- Closes the back of a compressor's cabinet against noise and hot parts. It comes off to let the drive out backward, while the supply cable stays connected.
- Datum: top of the deck, at its middle; x right, y back, z up, in mm.
- It lies against two posts, each 45 wide, whose rear faces are at y = 343.5. The cabinet's outer faces are at x = −158 and 810. Between the posts the roof's rear lip lies in the same plane, from z = 870 up to the roof's top at 905. Nothing supports it at the deck.
- The 25 mm supply cable leaves backward through a gland, 36 across flats, at x = −80, z = 520. A plate 100 × 100 round x = −95, z = 520 carries it, level with the posts.
- A sound lining, 540 × 800, is glued inside, centred at x = 460, z = 445.
- It must be earthed by a strap from the left wall.
- Cooling air uses the other sides. 600 a year.

The cable must stay in its gland when the panel comes off. So a slot 48 mm high runs in from the left edge to 24 mm past the gland's axis. The panel is drawn back and moved to the right, and the cable leaves through the open end. The gland's plate and the post close the slot from inside.

The panel is 1.5 mm DC01 sheet, laser cut, bent and powder coated. At 964 mm wide it stays 2 mm inside the cabinet's outer faces. It weighs about 10 kg, which one person can lift.

Posts and roof lip back up three edges. The lower edge spans the gap between the posts alone, so it has a 20 mm lip turned inward. The lip stiffens it and stops 1 mm above the deck.

Six 6.6 mm holes take M6 screws into the posts. A Ø5 hole takes the pressed-in earth stud. There are no vents, which would let noise out, and the inside stays flat for the lining.

The model, in build123d:

```python
"""Rear panel."""

from build123d import *

X, Y, Z = Vector(1, 0, 0), Vector(0, 1, 0), Vector(0, 0, 1)
CUT = Mode.SUBTRACT
CLEAR = {3: 3.4, 4: 4.5, 5: 5.5, 6: 6.6, 8: 9, 10: 11, 12: 13.5}  # ISO 273 clearance holes
PANEL_STUD = 5
DECK_Z = 650
SHEET = 1.5
CAB_LEFT = -158
CAB_RIGHT = 810
CAB_BACK = 345
CAB_H = 905
POST_W = 45
SUPPLY_X = -80
SUPPLY_Z = 520
DRYER_X, DRYER_Y, DRYER_W, DRYER_L, DRYER_H, DRYER_T = -655.5, -115, 325, 460, 752, 1
PLINTH_H = 120
PLINTH_T = 2
SIDE_H = 625
SIDE_Z = 430.5
SIDE_DEEP = 30
SIDE_BEVEL = 18
FASCIA_X = -62.5
FASCIA_Z = 572.5
FASCIA_H = 279
FASCIA_DEEP = 22
GAUGE_Z, THERMOSTAT_Z, ROCKER_Z = 658, 568, 492


def at(point, way=Z, x=None):
    """A place at point whose z points along way."""
    return Location(Plane(origin=point, x_dir=x, z_dir=way))


def facing(point, way, x=None):
    """A sketch plane at point whose normal is way."""
    return Plane(origin=point, x_dir=x, z_dir=way)


def block(x0, x1, y0, y1, z0, z1, mode=Mode.ADD):
    with Locations(((x0 + x1) / 2, (y0 + y1) / 2, (z0 + z1) / 2)):
        Box(abs(x1 - x0), abs(y1 - y0), abs(z1 - z0), mode=mode)


def drill(screws, d, depth, home):
    """Holes under the heads of screws, in the piece that stands at home."""
    with Locations(*[home.inverse() * p for p in screws]):
        Cylinder(d / 2, depth, align=(Align.CENTER, Align.CENTER, Align.MAX), mode=CUT)


def slab(plane, w, h, r, depth, mode=Mode.ADD, centres=((0, 0),)):
    """Rectangles with corners of radius r, extruded."""
    with BuildSketch(plane) as outline:
        with Locations(*centres):
            if r:
                RectangleRounded(w, h, r)
            else:
                Rectangle(w, h)
    extrude(outline.sketch, depth, dir=plane.z_dir, mode=mode)


def fold(plane, path, t, width):
    """Bent sheet: path is one of its faces, the metal lies to its left, the inside radius is t."""
    near = [Vector(p) for p in path]
    ways = [(b - a).normalized() for a, b in zip(near, near[1:])]
    left = [Vector(-w.Y, w.X) for w in ways]
    far = [p + (a + b) * (t / (1 + a.dot(b))) for p, a, b in zip(near, left[:1] + left, left + left[-1:])]
    with BuildSketch(plane) as section:
        Polygon(*near, *far[::-1], align=None)
        for p, q, a, b in zip(near[1:], far[1:], ways, ways[1:]):
            outer, inner = (p, q) if a.cross(b).Z > 0 else (q, p)
            fillet(section.vertices().sort_by_distance(inner)[0], t)
            fillet(section.vertices().sort_by_distance(outer)[0], 2 * t)
    extrude(section.sketch, width, dir=plane.z_dir)


def fold_x(path, t, x0, x1):
    fold(Plane.YZ.offset(x0), path, t, x1 - x0)


DECK = Pos(0, 0, DECK_Z)
DRYER = DECK * Pos(DRYER_X, DRYER_Y)
BOTH_WAYS = [Rot(0, 0, 0), Rot(0, 0, 180)]
WALL_XS = ((CAB_LEFT, 1), (CAB_RIGHT, -1))  # outer face, way in
SIDES = [DRYER * turn * at((DRYER_W / 2 + SIDE_DEEP, 0, SIDE_Z), -X, -Y) for turn in BOTH_WAYS]
FASCIA, GAUGE, THERMOSTAT, ROCKER = (DRYER * at((FASCIA_X, FASCIA_DEEP - DRYER_L / 2, z), -Y, X) for z in (FASCIA_Z, GAUGE_Z, THERMOSTAT_Z, ROCKER_Z))
PANEL_EARTHS = {
    "left front": ("Left wall-1", SHEET, DECK * at((CAB_LEFT + SHEET, -160, 440), X, -Z)),
    "left top": ("Left wall-1", SHEET, DECK * at((CAB_LEFT + SHEET, 300, 700), X, Z)),
    "left rear": ("Left wall-1", SHEET, DECK * at((CAB_LEFT + SHEET, 300, 670), X, -Z)),
    "roof": ("Roof-1", SHEET, DECK * at((-60, 300, CAB_H - SHEET), -Z, -X)),
    "rear": ("Rear panel-1", SHEET, DECK * at((-20, CAB_BACK - SHEET, 760), -Y, -Z)),
    "right": ("Right wall-1", SHEET, DECK * at((CAB_RIGHT - SHEET, -150, 50), -X, -Y)),
    "floor front": ("Dryer floor-1", PLINTH_T, DRYER * at((110, -182, PLINTH_H), Z, -X)),
    "floor rear": ("Dryer floor-1", PLINTH_T, DRYER * at((-130, 120, PLINTH_H), Z, Y)),
    "dryer front": ("Dryer front-1", DRYER_T, DRYER * at((0, 16 - DRYER_L / 2, PLINTH_H + DRYER_T), Z, X)),
    "front top": ("Dryer front-1", DRYER_T, DRYER * at((80, 16 - DRYER_L / 2, DRYER_H - 2 * DRYER_T), -Z, Y)),
    "fascia": ("Dryer fascia-1", DRYER_T, FASCIA * at((15, -FASCIA_H / 2 - 11, FASCIA_DEEP - 2 * DRYER_T), -Z, -X)),
    **{name: ("Dryer rear-1", DRYER_T, DRYER * at((x, DRYER_L / 2 - DRYER_T, z), -Y, -Z))
       for name, x, z in (("dryer rear", -130, 220), ("rear left", -130, 660), ("rear top", -95, 660))},
    "dryer top": ("Dryer top-1", DRYER_T, DRYER * at((-100, 150, DRYER_H - DRYER_T), -Z, -Y)),
    **{f"side {k}": (f"Dryer side-{k}", DRYER_T, p * at((190, (SIDE_H - SIDE_BEVEL) / 2, SIDE_BEVEL / 2), Z - Y, -X) * Pos(0, 0, DRYER_T))
       for k, p in enumerate(SIDES, 1)},
}


def earthed(panel):
    """The numbers and places of a panel's earth studs."""
    return {k: place for k, (copy, _, place) in enumerate(PANEL_EARTHS.values(), 1) if copy == panel}


REAR_SCREWS = [DECK * at((x + way * 25, CAB_BACK, z), Y) for x, way in WALL_XS for z in (60, 450, 840)]


def earth_holes(panel, t, home):
    drill(earthed(panel).values(), PANEL_STUD, t, home)


left, right = CAB_LEFT + POST_W + 2, CAB_RIGHT - POST_W - 2
with BuildPart() as part:
    fold_x([(CAB_BACK - 20, 1), (CAB_BACK, 1), (CAB_BACK, 20)], SHEET, left, right)
    block(CAB_LEFT + 2, CAB_RIGHT - 2, CAB_BACK - SHEET, CAB_BACK, 5, CAB_H - 3)
    drill(REAR_SCREWS, CLEAR[6], SHEET, DECK)
    slab(facing((CAB_LEFT, CAB_BACK, SUPPLY_Z), -Y, X), 2 * (SUPPLY_X - CAB_LEFT) + 48, 48, 8, SHEET, CUT)  # it comes off past the supply cable
    earth_holes("Rear panel-1", SHEET, DECK)

result = part.part
```
